The user of a tube bender steadies its wheel with this handle, pulling up to 300 N upward at the middle of a push-on grip (28 mm across, bore 14.6, 115 deep) about 350 mm right of the wheel's axis. From that axis and the tube's plane, the wheel's back is 9.5 mm behind, with a socket 20 x 14 mm, 12.5 deep, corners R3.5, centred 15 left and 21.5 below, through whose floor an M6 screw reaches 9.7 mm. A link 22 wide and 16 thick turns about the axis directly behind the wheel, from straight left over the top to at least 10 degrees past straight right, and needs a stop beyond each end; another 28 mm grip sweeps the tube's plane 350 mm out and must pass with 35 mm between grips, and 3,000 handles a year go into damp vans.

The handle has to start against the wheel, get behind the link and still run to the right. So a 13 mm thick foot bears on the wheel's back, a bridge goes round the link's path, and the bar passes at least 14 mm behind the link. A splay of 4.5 degrees brings the gap between the grips to about 44 mm.

The bridge takes the pull as torsion, 300 N x 0.38 m = 114 N m. On about 18 x 10.6 mm that is some 240 MPa, which calls for a tough steel: 42CrMo4, drawn down, bent, drop forged with 5 degrees of draft, then quenched and tempered.

The tenon is milled after that, so its fit holds. It is 0.04 mm larger than the socket, 12 mm long, chamfered, and tapped M6. The foot's top stops the link 2 degrees below straight left, and a milled bevel lets it land flat at the far end. A 16 mm tang with three rings, 0.6 mm proud, holds the grip. The finished handle is blackened and oiled, which slows rust in a damp van.

The part in CadQuery (millimetres):

```python
"""Fixed handle. x runs right from the wheel's axis, y back from the tube's plane, z up from 21.5 below the axis."""

import cadquery as cq

THICK = 19  # of the wheel
FACE = THICK / 2
DRAFT = 5  # of the forgings
TAP_ROOM = 3  # drilled below a blind thread
TENON_X, TENON_W, TENON_H, TENON_R, TENON_L = -15, 20, 14, 3.5, 12  # the tenon is pressed in and carries the torque
TENON_TIGHT = 0.04
TENON_LEAD = 0.8
BOLT = dict(head_d=13.44, key=4, thread=6, pitch=1, length=16)  # ISO 10642 M6 x 16 keeps the tenon home
BOLT_TAPPED = 12
BOLT_TAP_DRILL = 5
HANDLE_DROP, BAR_H, BAR_T, BAR_EDGE_R = 21.5, 18, 11, 2.5
BAR_START, SPLAY, BAR_L = (-41, 42.5), 4.5, 296  # splayed back, so that the hands pass each other
BRIDGE_W, BRIDGE_LEAN, ELBOW_R, INSIDE_R = 11, 2, 9, 3
FOOT_END, FOOT_T, FOOT_R, FOOT_STOCK = -1, 13, 4, 1.5
NECK_L, NECK_RATIO, COLLAR_L, TANG_D = 33, 0.68, 3, 16
TANG_L = 115  # inside the grip
BARBS, BARB_PITCH, BARB_R, BARB_H = 3, 20, 3, 0.6  # rings on the tang that keep the grip on
LINK_L = 70
LINK_W = 22
LINK_T = 16
LINK_MAX = 248
BAR = cq.Location((*BAR_START, 0), (0, 0, SPLAY))


def rounded(corners):
    """A polygon through (x, y, corner radius)."""
    points = [c[:2] for c in corners]
    outline = cq.Sketch().polygon(points + points[:1])
    for x, y, radius in corners:
        if radius:
            outline = outline.reset().vertices(cq.NearestToPointSelector((x, y, 0))).fillet(radius)
    return outline.reset()


def handle_end(section):
    """The neck and the round tang that carry a bar on from its end face."""
    center, along = section.Center(), section.normalAt()
    small = section.scale(NECK_RATIO)
    small = small.translate(center + along * NECK_L - small.Center())
    neck = cq.Solid.makeLoft([section.outerWire(), small.outerWire()], True)
    tip = NECK_L + TANG_L
    barbs = [
        (NECK_L + TANG_L / 2 + (i - (BARBS - 1) / 2) * BARB_PITCH, TANG_D / 2 + BARB_H - BARB_R)
        for i in range(BARBS)
    ]
    half = (
        rounded([
            (NECK_L - 2 * COLLAR_L, 0, 0),
            (tip, 0, 0),
            (tip - COLLAR_L, TANG_D / 2, BAR_EDGE_R),
            (NECK_L - COLLAR_L, TANG_D / 2, BAR_EDGE_R),
        ])
        .push(barbs)
        .circle(BARB_R)
        .reset()
        .clean()
    )
    tang = (
        cq.Workplane(cq.Plane(origin=center, xDir=along, normal=(0, 0, 1)))
        .placeSketch(half)
        .revolve(360, (0, 0, 0), (1, 0, 0))
    )
    return cq.Workplane(obj=neck).union(tang)


def on_bar(along, across):
    return (BAR * cq.Location((along, across, 0))).toTuple()[0][:2]


def fixed_handle_forging():
    """Parted at z = 0, with stock on the foot for its tenon."""
    front, back, left = FACE - TENON_L - FOOT_STOCK, FACE + FOOT_T, BAR_START[0] + BRIDGE_LEAN
    outline = rounded([
        (left, front, FOOT_R),
        (FOOT_END, front, FOOT_R),
        (FOOT_END, back, FOOT_R),
        (left + BRIDGE_W - BRIDGE_LEAN / 2, back, INSIDE_R),
        (*on_bar(BRIDGE_W, -BAR_T / 2), INSIDE_R),
        (*on_bar(BAR_L + NECK_L, -BAR_T / 2), 0),
        (*on_bar(BAR_L + NECK_L, BAR_T / 2), 0),
        (*on_bar(0, BAR_T / 2), ELBOW_R),
    ])
    beyond = (
        cq.Workplane()
        .box(2 * NECK_L, 2 * BAR_H, 2 * BAR_H, centered=(False, True, True))
        .val()
        .moved(BAR * cq.Location((BAR_L, 0, 0)))
    )
    forging = (
        cq.Workplane()
        .placeSketch(outline)
        .extrude(BAR_H / 2, taper=DRAFT)
        .faces(">Z")
        .edges("not >X")
        .fillet(BAR_EDGE_R)
        .cut(cq.Workplane(obj=beyond))
        .mirror("XY", union=True)
    )
    return forging.union(handle_end(forging.faces(">X").val()))


# Seat, tenon and thread for the wheel
seat = cq.Workplane("XZ", origin=(TENON_X, FACE, 0)).rect(3 * TENON_W, 2 * BAR_H).extrude(2 * TENON_L)
tenon = (
    cq.Workplane("XZ", origin=(TENON_X, FACE, 0))
    .rect(TENON_W + TENON_TIGHT, TENON_H + TENON_TIGHT)
    .extrude(TENON_L)
    .edges("|Y")
    .fillet(TENON_R + TENON_TIGHT / 2)
    .faces("<Y")
    .edges()
    .chamfer(TENON_LEAD)
)
handle = (
    fixed_handle_forging()
    .cut(seat)
    .union(tenon)
    .faces("<Y")
    .workplane(centerOption="CenterOfMass")
    .hole(BOLT["thread"], BOLT_TAPPED)
    .faces("<Y")
    .workplane(centerOption="CenterOfMass")
    .hole(BOLT_TAP_DRILL, BOLT_TAPPED + TAP_ROOM)
)

# Bevel on which the link lands flat at the end of its swing
link = (
    cq.Workplane("XZ", origin=(0, FACE, HANDLE_DROP))
    .transformed(rotate=(0, 0, -LINK_MAX))
    .rect(LINK_L, LINK_W)
    .extrude(-LINK_T)
)

result = handle.cut(link)
```
